This part ties two tower posts together and hangs a ram's balance cylinder. Datum: rod axis, y rearward, z = 0 at the posts' screw holes.

- Post faces: x = ±90. M8 holes at y = 113 and 177.
- A 12 mm rod hangs through on a 24 mm ball washer, 226 N down.
- The ram's head (x ±95, y -77 to 103, with a lug at its left front to y = -126) rises to z = -35. Two 25 mm buffers with M6 studs must stop it, 540 N up, without tilting it.
- A drive block stands on top, with M8 threads at (32.5, 108) and (32.5, 138). Its belt passes at x ±12.5, y 103 to 143.
- Its pulley belt, x 53 to 69 and centred on y = 123, dips 0.2 mm below the block's foot.
- Regulator: M4 at (-75, 35) and (-35, 35). Cable grommet: 24 mm hole at (-55, 165).
- Surrounding cover: radius 128 about y = -35.
- The ram's cable chain rises in front of the plate, at x -41 to 68 and y -118 to -93.
- 40 a year.

The buffers set the underside at z = -10, 25 mm above the ram's highest position. A 20 mm plate then has its M8 side threads at mid-thickness, two in each edge, 18 mm deep.

The rod hangs 113 mm ahead of the nearest screws. The ram's stop is the larger load: at the front of the belt slot, 540 N x 97 mm bends a section 147 mm wide and 20 mm thick, at about 5 MPa. Stiffness is just as ample, and 6061-T6 mills quickly.

The slot measures 33 x 52 mm and clears the belt all round. Beside it a 4 mm deep pocket makes room for the pulley belt that dips below the block's foot. The rod's hole is 16 mm, so the rod can swing on its ball washer.

The two buffer holes lie at (60, 40) and (-60, -40), opposite each other about the rod, so the stopping force stays on the ram's axis.

The part in FreeCAD (millimetres):

```python
"""Top plate. The brief's datum lies at (0, -385, 2190) here, with the axes the same way round."""

import math
import FreeCAD as App
import Part
from FreeCAD import Vector

UP = Vector(0, 0, 1)
SIDES = (-1, 1)
PITCH = {3: 0.5, 4: 0.7, 5: 0.8, 6: 1, 8: 1.25, 10: 1.5, 12: 1.75, 16: 2}
CLEAR = {3: 3.4, 4: 4.5, 5: 5.5, 6: 6.6, 8: 9, 10: 11, 12: 13.5, 16: 17.5}
Z_STROKE = (-500, 1000)
OVERTRAVEL = 10
BUFFER_H = 25
X_BELT_W = 25
BLOCK_T = 30
BLOCK_PITCH = 30
BELT_OFF_BLOCK = 17.5
POST_X = 105
POST_Y = -240
POST_W = 30
POST_L = 80
POST_PORTS = 32
TOP_PLATE_T = 20
TOP_PLATE_FRONT = -450
Z_BELT_Y = -262
TOWER_WAY = (-55, -220)
RAM_Y = -385
RAM_Z = -940
RAM_L = 2055
RAM_HEAD_T = 30
TOP_PORT_D = 24
VALVE_PITCH = 40
REGULATOR_AT = (-55, -350)
RAM_TOP = RAM_Z + RAM_L
TOP_PLATE_Z = RAM_TOP + RAM_HEAD_T + Z_STROKE[1] + OVERTRAVEL + BUFFER_H
POST_BACK = POST_Y + POST_L / 2


def tan(angle):
    return math.tan(math.radians(angle))


def level(z, points):
    return [Vector(x, y, z) for x, y in points]


def pair(pitch):
    return [s * pitch / 2 for s in SIDES]


def block(x0, x1, y0, y1, z0, z1, radius):
    """A box with its upright edges rounded to radius."""
    box = Part.makeBox(x1 - x0, y1 - y0, z1 - z0, Vector(x0, y0, z0))
    upright = [e for e in box.Edges if abs(e.Vertexes[0].Z - e.Vertexes[1].Z) > 1e-3]
    return box.makeFillet(radius, upright)


def bore(places, d, depth):
    """Holes straight down from these places."""
    return [Part.makeCylinder(d / 2, depth, place, -UP) for place in places]


def tap(places, d, depth, way=UP):
    """Blind threads, with three pitches of core hole under them."""
    core = d - PITCH[d]
    runout = 3 * PITCH[d]
    tools = []
    for place in places:
        thread = Part.makeCylinder(d / 2, depth, place, -way)
        drill = Part.makeCylinder(core / 2, runout, place - way * depth, -way)
        tip = Part.makeCone(core / 2, 0, core / 2 / tan(59), place - way * (depth + runout), -way)
        tools.append(thread.fuse(drill).fuse(tip))
    return tools


BLOCK_FEET = [(BELT_OFF_BLOCK + BLOCK_T / 2, Z_BELT_Y + y) for y in pair(BLOCK_PITCH)]
UNIT_SCREWS = [(REGULATOR_AT[0] + x, REGULATOR_AT[1]) for x in pair(VALVE_PITCH)]
TOP_PLATE_SCREWS = [(POST_Y + s * POST_PORTS, TOP_PLATE_Z + TOP_PLATE_T / 2) for s in SIDES]
TOP_BUFFERS = [(s * 60, RAM_Y + s * 40) for s in SIDES]


def make_top_plate():
    half, top = POST_X - POST_W / 2, TOP_PLATE_Z + TOP_PLATE_T
    plate = block(-half, half, TOP_PLATE_FRONT, POST_BACK, TOP_PLATE_Z, top, 4)
    cuts = [
        block(-X_BELT_W / 2 - 4, X_BELT_W / 2 + 4, Z_BELT_Y - 26, Z_BELT_Y + 26, TOP_PLATE_Z, top, 6),
        block(52, 70, Z_BELT_Y - 22, Z_BELT_Y + 22, top - 4, top, 6),  # clears the reduction's belt
    ]
    cuts += bore(level(top, [(0, RAM_Y)]), 16, TOP_PLATE_T)
    cuts += bore(level(top, [TOWER_WAY]), TOP_PORT_D, TOP_PLATE_T)
    cuts += bore(level(top, BLOCK_FEET), CLEAR[8], TOP_PLATE_T)
    cuts += bore(level(top, TOP_BUFFERS), 6, TOP_PLATE_T)
    cuts += tap(level(top, UNIT_SCREWS), 4, 9)
    for s in SIDES:
        cuts += tap([Vector(s * half, y, z) for y, z in TOP_PLATE_SCREWS], 8, 18, Vector(s, 0, 0))
    for tool in cuts:
        plate = plate.cut(tool)
    return plate


result = make_top_plate()
Part.show(result)
```
